A floor track for a robot carriage has two hollow beams, 200 wide and 100 high with 16 mm walls. At one end of the track, each beam needs a part that closes it and carries a stop buffer.

- Datum: the beam's centreline and its underside.
- The buffer is 50 mm in diameter and has an M10 stud 18 mm long. Its axis lies 52 mm toward the track's middle and 141 mm above the underside.
- A shock absorber on the carriage strikes the buffer. It takes 1.0 kJ over 75 mm, about 13 kN on average.
- A 2 mm dust cover lies on the beam's outer side and rises to 150 mm. Its end should be shielded.
- A cross tube lies directly under the beam, so nothing may reach below the underside.
- Indoors, dusty. 400 a year, for left and right beams alike.

The buffer sits 41 mm above the beam's top, so this part is a short cantilever as well as a lid. I laser-cut it from 20 mm S355 and weld it to the beam's end. The blow bends it with 13 kN × 41 mm = 0.53 kN m. If only half the 204 mm width works, that is 78 MPa. The 20 mm also hold the whole 18 mm stud.

The plate is 204 wide, the beam plus 2 mm a side, so it covers the dust cover's edge. It is 170 high, from the beam's underside to 4 mm above the buffer, which reaches 141 + 25 = 166 mm. To shield the cover alone, 155 would do, but then the top 11 mm of the buffer's foot would have no plate behind it and would be pushed over the edge by the blow.

The M10 thread goes right through. Turned round, the same plate therefore fits the other beam, with its buffer again toward the middle. I tap it after welding, so that heat cannot shift or distort the thread, and paint it with the bed.

The part in CadQuery (millimetres):

```python
"""Buffer cap. Its origin is on the beam's centreline, 85 above the beam's underside; y points up, -x toward the track's middle, and z through the plate."""

import cadquery as cq

CROSS = 120
CROSS_Z = 15
BEAM_W = 200
BEAM_Y = 298
CAP_T, CAP_H = 20, 170  # backs the buffer's whole foot, which reaches 166
BEAM_Z = CROSS_Z + CROSS
SHEET = 2
BUFFER_Y = 246
BUFFER_Z = 276

blank = (
    cq.Workplane("XY")
    .rect(BEAM_W + 2 * SHEET, CAP_H)
    .extrude(CAP_T)
    .edges("|Z")
    .fillet(3)
)

# buffer stud
result = (
    blank.faces(">Z")
    .workplane(origin=(0, 0, CAP_T))
    .pushPoints([(BUFFER_Y - BEAM_Y, BUFFER_Z - BEAM_Z - CAP_H / 2)])
    .hole(10)
)
```
